A strapped battery must not slide on a quadcopter's top plate, nor rest on its screw heads.

All in mm, x aft from the aircraft's centre, y sideways, same on both sides:

- The plate is flat laminate, 16.5 from centreline to edge at the front, narrowing aft of x = 28 to about 14.4 at x = 54.5.
- Screw heads, 5.7 across and 1.65 high, at (−26, 12.5), (24, 15) and (76.5, 12.5).
- Plate windows to keep open: (−21, 2.3), (−4.5, 2.3), (−13.5, 10.3); (−4, 9.3), (2.2, 1.8), (9, 9.3); (9.5, 2.3), (23.5, 2.3), (16, 10); corner radius 1.1.
- The strap passes through (31, 3), (47, 3), (51.5, 9.2), (29.5, 9.2).
- A slot 14 × 2.6 along x, centred at (58.5, 0), stays clear.
- The battery weighs 0.25 kg and presses with 20 N.
- 1,500 a year; replaceable.

Grip and a constant thickness call for rubber sheet, and self-adhesive sheet needs no other fixing. One stroke of a steel-rule die cuts the outline and all the windows.

The sheet is 2 mm thick, 0.35 mm more than the screw heads are high, so the battery rests on rubber.

The pad runs from x = −17.5 to 56.5, between the front and rear screws. It stays inside the plate's edge, so that nothing overhangs to peel. Beside the middle screws its edge steps in to y = 11.5, which clears the heads by 0.65 mm.

The windows repeat those of the plate, so the strap passes and no rubber hangs over a hole. The foremost pair of windows is left open to the pad's front edge. A V-shaped notch at the rear keeps the slot on the centreline clear.

The model, in build123d:

```python
"""Battery pad."""

from build123d import *

WINDOW_R = 1.1
TOP_TRIANGLES = [[(-21, 2.3), (-4.5, 2.3), (-13.5, 10.3)], [(-4, 9.3), (2.2, 1.8), (9, 9.3)], [(9.5, 2.3), (23.5, 2.3), (16, 10)]]
STRAP_SLOT = [(31, 3), (47, 3), (51.5, 9.2), (29.5, 9.2)]  # battery strap, 20 wide
PAD_T = 2  # keeps the battery off the screw heads
PAD_WINDOWS = [*TOP_TRIANGLES[1:], STRAP_SLOT]
PAD_OUTLINE = [(-17.5, 2.3, 0.5), (-4.5, 2.3, 0.5), (-13.5, 10.3, 0.5), (-17.5, 10.3, 0.5), (-17.5, 16, 1), (18.5, 16, 1), (21.5, 11.5, 1), (26.5, 11.5, 1),
               (28.7, 14.2, 1), (54.5, 12.6, 1), (56.5, 9.5, 1), (56.5, 4.5, 1), (50.5, 0, 0.5)]


def outline(corners, radius=0):
    """A face through the corners, each rounded with its own radius or else the one given."""
    if sum(a[0] * b[1] - b[0] * a[1] for a, b in zip(corners, corners[1:] + corners[:1])) < 0:
        corners = corners[::-1]
    with BuildSketch() as sketch:
        Polygon(*[c[:2] for c in corners], align=None)
        for x, y, *own in corners:
            if r := own[0] if own else radius:
                fillet(sketch.vertices().sort_by_distance((x, y, 0))[0], r)
    return sketch.sketch


def flipped(corners):
    return [(x, -y, *rest) for x, y, *rest in corners]


def whole(half):
    return half + [c for c in flipped(half)[::-1] if c[1]]


with BuildPart() as pad:
    extrude(outline(whole(PAD_OUTLINE)), PAD_T)
    with BuildSketch():
        for window in PAD_WINDOWS:
            add(outline(window, WINDOW_R))
        mirror(about=Plane.XZ)
    extrude(amount=PAD_T, mode=Mode.SUBTRACT)

result = pad.part
```
